A robot's forearm is carried by the front wall of an oil-filled gearbox, and that wall is your part. Datum: the forearm's axis on the housing's front face, x sideways, y up.

Housing: M10 threads at x ±129 (y −178, −102, −26, 50), x ±52 (y 121), x ±26 and ±78 (y −180); 8 mm pins at (129, −140) and (−129, 12). Its oil room opens over x ±118, y −170 to 110, upper corners cut off by 46. Room: x ±140, y −193 to 132, upper corners cut off by 68.

Forearm: root 200 across, spigot 120 × 6, eight M10 threads on a 168 circle, the first 22.5° from the top, and an 8 mm pin 84 below the axis. An 85 mm ball bearing slides in its root, flush with the spigot's end; keep it in.

A shaft turns through the middle, 65 across, with an 80 × 8 lip seal. The forearm bends the wall with up to 5,500 N m. Oil must stay in and be drainable. 200 a year.

This is a flat wall with a heavy load, so it is milled from 20 mm 6061-T6 plate. At this volume a casting would need a pattern and still be machined on both faces.

The forearm's screws pass from the oil side. At 5,500 N m the worst one sees 4 × 5,500 / (8 × 0.168) = 16 kN. Their heads lie in oil, so the circle of holes has an O-ring groove inside it, 137 mm across, and one outside, 184 mm. The face toward the housing has no groove: a bead of liquid gasket, laid inside the screws at assembly, keeps the oil in there. Whether the joint to the housing stays shut at full load is still to be tested.

The recess for the 120 mm spigot is 6.3 mm deep. Its floor therefore stands 0.3 mm behind the bearing and keeps it in without clamping it. Behind that comes the 80 mm seat for the lip seal, and a 70 mm hole for the shaft.

Two reamed holes set the wall on the housing's pins and a third clocks the forearm. An M8 drain sits 156 mm below the axis, near the bottom of the oil room.

The part in build123d (millimetres):

```python
"""Gearbox cover. Closes the drive room, carries the forearm, and keeps the root bearing in it.

The plate stands on z = 0, the housing's front face, with x sideways and y up; the forearm's axis is at x = 0, y = 360.
Holes and outline are first given with X forward, Y sideways and Z up; ON_FACE brings the holes into the plate's frame.
"""

import math
from types import SimpleNamespace as Sizes
from typing import NamedTuple
from build123d import *

ELBOW_OFFSET = 360
STOCK = 3
EDGE = 0.5
END_FLOAT = 0.3
PITCH = {3: 0.5, 4: 0.7, 5: 0.8, 6: 1, 8: 1.25, 10: 1.5, 12: 1.75, 16: 2}
CLEARANCE = {3: 3.4, 4: 4.5, 5: 5.5, 6: 6.6, 8: 9, 10: 11, 12: 13.5, 16: 17.5}
GROOVE_WIDTH = 4
GROOVE_DEPTH = 2.4
FIT_LEAD = (EDGE, 45)
DOWEL_D = 8
DOWEL_LENGTH = 20


class Screw(NamedTuple):
    """A cap screw, and the thickness that it passes before its thread begins."""
    d: int
    length: int
    grip: float

    @property
    def thread(self):
        return self.length - self.grip + 2 * PITCH[self.d]


class Seal(NamedTuple):
    """A radial lip seal, DIN 3760."""
    shaft: int
    outside: int
    high: int


def even(count, start=0):
    return [start + 360 * k / count for k in range(count)]


RECESS = 6
GEARBOX_FRONT = 345
GEARBOX_HALF = 142
GEARBOX_TOP = 494
GEARBOX_WALL = 22
GEARBOX_CORNER = (20, 68)
DRIVE_ROOM_Z = 190
COVER_THICK, COVER_BOTTOM = 20, 168
RIB_SCREW_Y, RIB_SCREW_Z = (26, 78), 180
COVER_SCREW = Screw(10, 40, COVER_THICK)
FOREARM_X = GEARBOX_FRONT + COVER_THICK
FOREARM_PILOT = 120
FOREARM_CIRCLE = 168
FOREARM_SCREW = Screw(10, 40, COVER_THICK)
FOREARM_SEALS = (137, 184)
ROOT_SEAL = Seal(65, 80, 8)
VENT = Screw(8, 10, 0)


def facing(way, x=0, y=0, z=0):
    """A place on a face that looks along an axis."""
    normal = [(1 if way[0] == "+" else -1) * (way[1] == axis) for axis in "XYZ"]
    return Location(Plane((x, y, z), (0, 0, 1) if way[1] == "X" else (1, 0, 0), normal))


def polar(radius, angle):
    return radius * math.cos(math.radians(angle)), radius * math.sin(math.radians(angle))


def circle_of(at, d, angles):
    return [at * Pos(*polar(d / 2, angle)) for angle in angles]


def raised(spots, height):
    return [spot * Pos(0, 0, height) for spot in spots]


def flipped(spots, depth=0):
    """The same holes, from the other side of a wall of that depth."""
    return [spot * Pos(0, 0, -depth) * Rot(180, 0, 0) for spot in spots]


def within(frame, spots):
    return [frame * spot for spot in spots]


ORIGIN = Location()
RIM = GEARBOX_HALF - GEARBOX_WALL / 2 - 2
COVER_HOLES = [facing("+X", GEARBOX_FRONT, way * y, z) for way in (-1, 1) for y, z in (*((y, RIB_SCREW_Z) for y in RIB_SCREW_Y), (RIM, 182), (RIM, 258), (RIM, 334), (RIM, 410), (52, GEARBOX_TOP - 13))]
COVER_DOWELS = [facing("+X", GEARBOX_FRONT, y, z) for y, z in ((RIM, 220), (-RIM, 372))]
FOREARM_ROOT = facing("+X", FOREARM_X, z=ELBOW_OFFSET)
FOREARM_HOLES = circle_of(ORIGIN, FOREARM_CIRCLE, even(8, 22.5))
FOREARM_DOWEL = Pos(-FOREARM_CIRCLE / 2, 0)
OIL_DRAIN = facing("+X", FOREARM_X, z=DRIVE_ROOM_Z + 14)


def outline(points, radius=0):
    with BuildSketch() as sketch:
        Polygon(*points, align=None)
        if radius:
            fillet(sketch.vertices(), radius)
    return sketch.sketch


def slab(sketch, start, end):
    return Pos(0, 0, start) * Solid.extrude(sketch.faces()[0], (0, 0, end - start))


def spun(points, radius=0):
    """A body of revolution about Z through (radius, z); corners off the axis may be rounded."""
    with BuildPart() as body:
        with BuildSketch(Plane.XZ) as section:
            Polygon(*points, align=None)
            if radius:
                fillet([corner for corner in section.vertices() if corner.X > 0], radius)
        revolve(axis=Axis.Z)
    return body.part


def rod(d, start, end):
    return Solid.make_cylinder(d / 2, abs(end - start), Plane((0, 0, min(start, end))))


FEATURES = []


def note(kind, spots, **sizes):
    FEATURES.extend(Sizes(kind=kind, at=spot, **sizes) for spot in spots)


def sink(spots, cutter):
    with Locations(*spots):
        add(cutter, mode=Mode.SUBTRACT)


def point_of(d):
    return 0.3 * d


def drilled(spots, d, depth, above=STOCK + 2):
    note("drill", spots, d=d, depth=depth)
    sink(spots, spun([(0, above), (0, -depth - point_of(d)), (d / 2, -depth), (d / 2, above)]))


def cleared(spots, screw):
    """Clearance holes under the heads of screws."""
    drilled(spots, CLEARANCE[screw.d], screw.grip + 1)


def tapped(spots, screw, through=0):
    """Threads for a screw: blind, or on a hole that goes through a wall of that thickness."""
    pitch = PITCH[screw.d]
    core = round(screw.d - pitch + 0.01, 1)
    thread = through + 2 * pitch if through and screw.thread > through - 4 * pitch else screw.thread
    depth = max(thread + 2 * pitch, through + 1)
    note("tap", spots, d=screw.d, core=core, thread=thread, depth=depth)
    sink(spots, spun([(0, 1), (0, -depth - point_of(core)), (core / 2, -depth), (core / 2, -thread), (screw.d / 2, -thread), (screw.d / 2, 1)]))


def reamed(spots, d=DOWEL_D, depth=DOWEL_LENGTH / 2 + 1):
    core = d - (0.2 if d < 13 else 0.5)
    note("ream", spots, d=d, core=core, depth=depth)
    sink(spots, spun([(0, 1), (0, -depth - 1 - point_of(core)), (core / 2, -depth - 1), (core / 2, -depth), (d / 2, -depth), (d / 2, -EDGE), (d / 2 + EDGE, 0), (d / 2 + EDGE, 1)]))


def bored(at, d, depth, core=0, fit=True, roomy=False, lead=FIT_LEAD):
    """A round seat with a flat floor; a fit has a lead-in. core: the hole that is there already; roomy, if the tool's holder can follow it down to the face."""
    note("bore", [at], d=d, depth=depth, core=core, fit=fit, roomy=roomy, lead=lead)
    width, angle = lead
    mouth, long = d / 2 + width, width / math.tan(math.radians(angle))
    sink([at], spun([(0, 1), (0, -depth), (d / 2, -depth), (d / 2, -long), (mouth, 0), (mouth, 1)]) if fit else rod(d, -depth, 1))


def seal_groove(at, bore):
    """For an O-ring of that bore."""
    note("groove", [at], inside=bore, outside=bore + 2 * GROOVE_WIDTH, depth=GROOVE_DEPTH)
    sink([at], rod(bore + 2 * GROOVE_WIDTH, -GROOVE_DEPTH, 1) - rod(bore, -GROOVE_DEPTH, 1))


def profiled(sketch, thick, edge=0):
    """A milled plate on z = 0, its upper edge chamfered."""
    note("profile", [ORIGIN], sketch=sketch, thick=thick, edge=edge)
    plate = slab(sketch, 0, thick)
    add(plate.chamfer(edge, None, plate.edges().group_by(Axis.Z)[-1]) if edge else plate)


def gearbox_section(inset, bottom, radius, corner=GEARBOX_CORNER[1]):
    """Seen from the front: (y, z)."""
    half, top = GEARBOX_HALF - inset, GEARBOX_TOP - inset
    return outline([(-half, bottom), (half, bottom), (half, top - corner), (half - corner, top), (corner - half, top), (-half, top - corner)], radius)


GEARBOX_FACE = Location(Plane.YZ.offset(GEARBOX_FRONT))
ON_FACE = GEARBOX_FACE.inverse()
ROOT_BEARING_X = FOREARM_X - RECESS
ROOT_SEAL_X = ROOT_BEARING_X - ROOT_SEAL.high - 2

root, recess, seat = ON_FACE * FOREARM_ROOT, RECESS + END_FLOAT, FOREARM_X - ROOT_SEAL_X
with BuildPart() as cover:
    profiled(gearbox_section(2.5, COVER_BOTTOM, 10), COVER_THICK, 2)
    bored(root, FOREARM_PILOT, recess)
    bored(root * Pos(0, 0, -recess), ROOT_SEAL.outside, seat - recess)
    bored(root * Pos(0, 0, -seat), ROOT_SEAL.shaft + 5, COVER_THICK - seat, fit=False)
    cleared(within(root, FOREARM_HOLES), FOREARM_SCREW)
    for bore in FOREARM_SEALS:
        seal_groove(root, bore)
    reamed([root * FOREARM_DOWEL])
    cleared(raised(within(ON_FACE, COVER_HOLES), COVER_THICK), COVER_SCREW)
    reamed(flipped(within(ON_FACE, COVER_DOWELS)))
    tapped([ON_FACE * OIL_DRAIN], VENT, COVER_THICK)

result = cover.part
```
